- Ballast hidden in a hollow leg of a rolling stand, so that the stand tips less easily. Two legs get one each: 300 a year.
- The leg is a channel, open below. Datum: x outward from its root, depth from the underside of its top sheet.
- The flat underside is 69 mm wide at x = 0 and narrows evenly to 29 mm at x = 189. Bends of 2 mm inside radius follow on both sides, then the walls.
- The walls reach 32 mm deep up to x = 110, 23 mm at x = 125 and 17 mm at x = 177. The ballast should not show below them.
- A 20 mm round boss for the castor stands at x = 152. The castor's hood turns 28 mm below the sheet.
- The wall of the stand's hub closes the root. It leans into the leg, from x = 0 at the sheet to x = 2.5 at 20 mm depth.
- Needed: at least 1 kg in each leg. It must never work loose when the stand rolls over thresholds.

A kilogram has to fit in a shallow, tapering space, so density and a full outline count. Mild steel plate gives both, welds to the leg and needs only laser cutting.

The plate is 20 mm thick and runs from x = 4 to x = 132. Its width falls from 68 to 41 mm, which gives 54.7 × 128 × 20 mm³, or 1.1 kg. A 15 mm plate would give only 0.8 kg.

The tapered sides follow the edges of the leg's flat underside. The weight therefore lies flat on the sheet and stays clear of the bend radii. At the outer end the leg's wall is about 22 mm deep, so the 20 mm plate stays hidden. It stops 10 mm short of the castor's boss and above the turning hood. Its inner end clears the hub's leaning wall by 1.5 mm. The corners are rounded to 3 mm.

CAD program (build123d, mm):

```python
"""Leg weight. Welded into the two legs that point away from the stand's overhanging load, where its mass steadies the stand most."""

from build123d import *

BASE_T = 2.5
BASE_BEND = 2
LEG_LENGTH = 194
LEG_ROOT = 39
LEG_TIP = 19
WEIGHT_T = 20
WEIGHT_ENDS = (4, 132)
Z = Vector(0, 0, 1)


def outline(points, plane=Plane.XY):
    """A closed sketch through points (x, y) or (x, y, corner radius)."""
    with BuildSketch(plane) as sketch:
        Polygon(*[p[:2] for p in points], align=None)
        for p in points:
            if len(p) > 2:
                fillet(sketch.vertices().sort_by_distance((p[0], p[1], 0))[0], p[2])
    return sketch.sketch


edge = BASE_T + BASE_BEND
side = [(x, LEG_ROOT - edge - x * (LEG_ROOT - LEG_TIP) / (LEG_LENGTH - edge), 3) for x in WEIGHT_ENDS]
with BuildPart() as weight:
    extrude(outline([*[(x, -y, r) for x, y, r in side], *side[::-1]]), WEIGHT_T, dir=-Z)

result = weight.part
```
